Please design the stem of a removable lashing anchor. It drops into a trailer's stake pocket, must not turn there, and is held down by a loose 12.7 mm steel pin that runs lengthways under the pocket's two end walls.

Datum is the stem's top end, level with the pocket's rim, where a 114 x 64 mm steel cap plate sits centred on it. The pocket is 95.3 x 41.3 mm inside and open below. Its height is anything from 45 to 125 mm, and at every height the anchor may rise no more than 25 mm when pulled.

The pull is 24 kN upwards from the plate, shared by the pin's two ends, and the stem must not break below 53 kN. Stay within 170 mm below the rim and 1.2 kg. Outdoors, road salt. 20,000 a year.

An open channel, 88.5 x 38 mm, fills the pocket enough not to turn, and weighs about 0.97 kg. Closing it into a tube would add 0.54 kg and break the limit.

The heights spread over 80 mm and three holes cover 75 mm at most, so there are four pairs, 21.5 mm apart, from 69 to 133.5 mm below the top. They suit pockets up to 127 mm high. Each is 13.5 mm, for 0.8 mm of play on the pin.

That leaves 8 mm between holes. In a 6 mm wall it tears at 1.2 x 8 x 6 x 470 x 2 = 54 kN. The 150 mm length leaves 9.75 mm under the last hole.

I calculate with S355 and order S420MC strip, which bends to a 6 mm inside radius. A progressive die forms the U. The holes end 3.25 mm from the bend, so they are drilled afterwards, in line through both flanges. Powder coat follows welding.

The part in CadQuery (millimetres):

```python
"""Channel."""

import cadquery as cq

CHANNEL_L = 150
CHANNEL_W = 88.5
CHANNEL_H = 38
WALL = 6  # heavy gauge: the 8 mm between two holes must hold the breaking load, 53 kN (12,000 lb)
CHANNEL_BEND_R = 6  # the least for this strip
HOLE_D = 13.5
HOLE_COUNT = 4
HOLE_PITCH = 21.5
HOLE_FIRST = 69  # below the cap plate
HOLE_EDGE = 16  # from the flange's free edge
HOLES_X = [HOLE_FIRST + k * HOLE_PITCH for k in range(HOLE_COUNT)]

inside = (
    cq.Workplane("XY")
    .box(CHANNEL_L, CHANNEL_W - 2 * WALL, CHANNEL_H - WALL, centered=(False, True, False))
    .edges("|X and >Z")
    .fillet(CHANNEL_BEND_R)
)
holes = (
    cq.Workplane("XZ")
    .pushPoints([(x, HOLE_EDGE) for x in HOLES_X])
    .circle(HOLE_D / 2)
    .extrude(CHANNEL_W / 2, both=True)
)
channel = (
    cq.Workplane("XY")
    .box(CHANNEL_L, CHANNEL_W, CHANNEL_H, centered=(False, True, False))
    .edges("|X and >Z")
    .fillet(CHANNEL_BEND_R + WALL)
    .cut(inside)
    .cut(holes)
)

result = channel
```
